This plate closes the hub of a six-rotor aircraft and carries its battery packs. Origin at the hub's axis, camera toward -y, arms every 60° from +x. Each arm root is bolted by four M3 bolts, 98.5 and 129.5 mm out and 18 mm to either side, and passes 16 N m to this plate and its twin 42 mm below; a pin screw 114 mm out needs a driver from above. M3 standoffs stand at (±18.5, -137), (±66, 0) and (±12, 143.5). Two camera cheeks have tabs 7 mm long (along y) and 3 mm thick at (±11, -119). A battery plug, 11 × 22.5 mm with its long side along y, rises at (0, 123.5). A USB plug, 12.35 × 6.5 mm with rounded ends, enters at (0, 10), long side along y. Webbing 30 mm wide runs along x at y = ±49. Accessories use four M3 screws, 14 to 18 mm from (±66, 0) and (0, -88). We need 400 a year, at low cost.

The plate is flat and full of holes, and it lies over open power boards. Phenolic laminate, 3 mm thick, is cheap, light and insulating, and a router cuts outline and openings in one clamping.

Six lobes, 46 mm wide and reaching 138 mm out, follow the arm roots. They leave at least 5 mm from each bolt's centre to the side edge and 8.5 mm to the end. Two tabs carry the front and rear standoffs. Waists with 20 mm radii join the lobes without sharp notches.

A 26 mm window over each root lets a driver reach the pin screw. Eight slots of 36 × 5 mm, at x = ±21 and ±91.5, take the webbing. The middle slot, 34 × 8 mm, passes the USB plug. Each accessory place has four radial slots, so different hole squares fit.

The cheek slots are 3.1 × 7.05 mm, with rounded reliefs at their ends for the tabs' square corners. The battery plug gets 0.2 mm all round. Four 21 mm holes, two more long slots and two tail windows complete the plate.

CAD program (CadQuery, mm):

```python
"""Top plate."""

import math
import cadquery as cq

ARM_ANGLES = [60 * k for k in range(6)]
SHEET = 3
M3_CLEAR = 3.4
PRESS_NUT_EDGE = 5
LOBE_R, HUB_FLAT, WAIST_R = 138, 117, 20
NOSE_Y, TAIL_Y, TAB_HALF = -143, 150, 33.5
NOTCH_X, NOTCH_W, NOTCH_Y = 36, 5.5, 120
ROOT_R, ROOT_WINDOW = 114, 26
STRAP_SLOT, STRAP_Y, STRAP_INNER_X, STRAP_OUTER_X = (36, 5), 49, 21, 91.5
ROUND_HOLE, ROUND_HOLE_X = 21, 56.5
MID_SLOT, MID_SLOT_PITCH = (34, 8), 37.5
CROSS_SLOT, CROSS_R, CROSS_FRONT_Y = (9, 3.2), 15.5, -88  # slots for accessories on 20 and 25.5 mm squares
TAIL_WINDOW, TAIL_WINDOW_AT = (12, 28), (23, 123)
POST_NOSE, POST_SIDE, POST_TAIL = (18.5, -137), (66, 0), (12, 143.5)
POSTS = [(side * x, y) for x, y in (POST_NOSE, POST_SIDE, POST_TAIL) for side in (1, -1)]
CLAMP_BOLT_Y = 18
ROOT_BOLT_X = 15.5
STRIP_HALF = CLAMP_BOLT_Y + PRESS_NUT_EDGE  # half the width of a lobe
CAMERA_W = 19
CHEEK_TAB = 7
CHEEK_TAB_Y = -119
CHEEK_X = (CAMERA_W + SHEET) / 2
CHEEK_SLOT = (SHEET + 0.1, CHEEK_TAB + 0.05)
CHEEK_RELIEF = 2.2
PLUG_Y = 123.5
PLUG_SIZE = (11, 22.5)


def polar(angle, x, y=0):
    """The point x along and y beside the arm at that angle."""
    a = math.radians(angle)
    return (x * math.cos(a) - y * math.sin(a), x * math.sin(a) + y * math.cos(a))


def corners(x, y):
    return [(x, y), (-x, y), (-x, -y), (x, -y)]


ROOT_BOLTS = [polar(a, ROOT_R + x, y) for a in ARM_ANGLES for x, y in corners(ROOT_BOLT_X, CLAMP_BOLT_Y)]


def rounded_sheet(points):
    """A sheet with its outline through (x, y, corner radius)."""
    sheet = cq.Workplane("XY").polyline([p[:2] for p in points]).close().extrude(SHEET)
    for radius in sorted({p[2] for p in points}):
        places = [(x, y) for x, y, r in points if r == radius]
        sheet = (
            sheet.edges("|Z")
            .filter(lambda e: any(math.dist((e.Center().x, e.Center().y), p) < 0.001 for p in places))
            .fillet(radius)
        )
    return sheet


def rounded_rect(width, height, radius):
    return cq.Sketch().rect(width, height).vertices().fillet(radius)


def hub_blank():
    """What both hub plates share: six lobes, two tabs, root windows, strap slots and the cheeks' slots."""
    half = STRIP_HALF
    waist = (HUB_FLAT - half * math.sin(math.radians(30))) / math.cos(math.radians(30))
    shoulder = polar(60, LOBE_R, half)

    def quarter(tab):
        return [(LOBE_R, half, 3), (waist, half, WAIST_R), (*polar(60, waist, -half), WAIST_R), (*polar(60, LOBE_R, -half), 3), (*shoulder, 8),
                (NOTCH_X + NOTCH_W, shoulder[1], 2), (NOTCH_X + NOTCH_W, NOTCH_Y, 2.2), (NOTCH_X, NOTCH_Y, 2.2), (TAB_HALF, tab, 4)]

    right = [(x, -y, r) for x, y, r in quarter(-NOSE_Y)[::-1]] + quarter(TAIL_Y)
    relief_y = (CHEEK_SLOT[1] - CHEEK_RELIEF) / 2
    return (
        rounded_sheet(right + [(-x, y, r) for x, y, r in right[::-1]])
        .polarArray(ROOT_R, 0, 360, len(ARM_ANGLES))
        .circle(ROOT_WINDOW / 2)
        .cutBlind(SHEET)
        .pushPoints(corners(STRAP_OUTER_X, STRAP_Y))
        .slot2D(*STRAP_SLOT, 90)
        .cutBlind(SHEET)
        .pushPoints(corners(ROUND_HOLE_X, STRAP_Y))
        .circle(ROUND_HOLE / 2)
        .cutBlind(SHEET)
        .pushPoints([(CHEEK_X, CHEEK_TAB_Y), (-CHEEK_X, CHEEK_TAB_Y)])
        .rect(*CHEEK_SLOT)
        .cutBlind(SHEET)
        # Reliefs for the tab's square corners
        .pushPoints([(x, CHEEK_TAB_Y + y) for x in (CHEEK_X, -CHEEK_X) for y in (relief_y, -relief_y)])
        .slot2D(CHEEK_SLOT[0] + CHEEK_RELIEF, CHEEK_RELIEF)
        .cutBlind(SHEET)
        .pushPoints(POSTS)
        .circle(M3_CLEAR / 2)
        .cutBlind(SHEET)
    )


crosses = [POST_SIDE, (-POST_SIDE[0], 0), (0, CROSS_FRONT_Y)]
plate = (
    hub_blank()
    .pushPoints(ROOT_BOLTS)
    .circle(M3_CLEAR / 2)
    .cutBlind(SHEET)
    .pushPoints(corners(STRAP_INNER_X, STRAP_Y))
    .slot2D(*STRAP_SLOT, 90)
    .cutBlind(SHEET)
    .rarray(MID_SLOT_PITCH, 1, 3, 1)
    .slot2D(*MID_SLOT, 90)
    .cutBlind(SHEET)
    .pushPoints([(x + r, y) for x, y in crosses for r in (CROSS_R, -CROSS_R)])
    .slot2D(*CROSS_SLOT)
    .cutBlind(SHEET)
    .pushPoints([(x, y + r) for x, y in crosses for r in (CROSS_R, -CROSS_R)])
    .slot2D(*CROSS_SLOT, 90)
    .cutBlind(SHEET)
    .pushPoints([TAIL_WINDOW_AT, (-TAIL_WINDOW_AT[0], TAIL_WINDOW_AT[1])])
    .placeSketch(rounded_rect(*TAIL_WINDOW, 4))
    .cutBlind(SHEET)
    .pushPoints([(0, PLUG_Y)])
    .placeSketch(rounded_rect(PLUG_SIZE[0] + 0.4, PLUG_SIZE[1] + 0.4, 2))
    .cutBlind(SHEET)
)

result = plate
```
